Behind the tool coupling of a massage arm sits a force sensor. It needs a mount that also shields it.

z = 0 is the end of the arm's cover sleeve; z points to the tool.
- Arm post: flat face at z = -21.5, four M4 threads at x = ±11.5, y = ±6, and a 12 mm cable hole on the axis.
- Sensor: 60 across, 18 high, clamped at z = 6 on its 38 mm hub, which stands 1 mm proud of the rim. Its screws go through to the post. Its rim must move freely.
- Sleeve: 76 outside, 71 inside. It must carry no load.
- Coupling's seal ring: 69 across, starts at z = 30.3, and must not be touched.

The load is 50 N along the axis, and 5 kg hanging about 110 mm from the post. It is wiped with disinfectant. 200 a year.

All the surfaces but the four screw holes are round and share one axis, so the cup is turned from 6061-T6, drilled, and anodised against the disinfectant.

A 38 mm stem carries the load straight from the sensor's hub to the post. The four long screws pass through it in 4.5 holes and clamp sensor, cup and post together. The hanging load makes 49 N x 0.11 m = 5.4 N m there, little for four M4.

Everything else keeps its distance. The cup's bore is 62, which leaves 1 mm round the sensor, and the hub holds the sensor's rim 1 mm off the cup's floor. Its outside matches the sleeve at 76, but its shoulder stops 0.3 short of the sleeve's end, and a 70 spigot reaches 3 mm inside to hide the gap. The rim ends at z = 30, 0.3 under the seal ring. If the bore or the rim touched, part of the force would bypass the sensor; at the shoulder, the sleeve would carry load. Toward the tool the outside tapers to 73 and ends in a bevel.

CAD program (CadQuery, mm):

```python
"""Sensor cup."""

import math
import cadquery as cq

EDGE = 0.3
CLEAR = 4.5  # M4
HOOD_WALL = 2.5
CABLE_BORE = 12
POST_D = 39
POST_SCREWS = (11.5, 6)
SLEEVE_D = 76
BEND_R = 52
BEND = 45
STEM = BEND_R * math.tan(math.radians(BEND / 2))
CUP_TOP = 30
CUP_FLOOR = 6
SENSOR_D = 60

spigot, lip = SLEEVE_D - 2 * HOOD_WALL - 1, 0.3
stem_d = POST_D - 1
sensor_bore = SENSOR_D + 2

# Each point is a diameter and a height. Edges are broken.
outside = [
    (SLEEVE_D - 5, CUP_TOP),
    (SLEEVE_D - 3, CUP_TOP - 1),
    (SLEEVE_D, CUP_TOP / 2),
    (SLEEVE_D, lip + EDGE),
    (SLEEVE_D - 2 * EDGE, lip),
    (spigot, lip),
    (spigot, -3 + EDGE),
    (spigot - 2 * EDGE, -3),
    (stem_d, -3),
    (stem_d, -STEM + EDGE),
    (stem_d - 2 * EDGE, -STEM),
]
inside = [
    (sensor_bore + 2 * EDGE, CUP_TOP),
    (sensor_bore, CUP_TOP - EDGE),
    (sensor_bore, CUP_FLOOR),
    (CABLE_BORE + 2 * EDGE, CUP_FLOOR),
    (CABLE_BORE, CUP_FLOOR - EDGE),
    (CABLE_BORE, -STEM + EDGE),
    (CABLE_BORE + 2 * EDGE, -STEM),
]

cup = (
    cq.Workplane("XZ")
    .polyline([(d / 2, z) for d, z in outside + inside[::-1]])
    .close()
    .revolve(360, (0, 0), (0, 1))
)

screw_holes = (
    cq.Workplane("XY", origin=(0, 0, -STEM))
    .rarray(2 * POST_SCREWS[0], 2 * POST_SCREWS[1], 2, 2)
    .circle(CLEAR / 2)
    .extrude(STEM + CUP_FLOOR)
)

result = cup.cut(screw_holes)
```
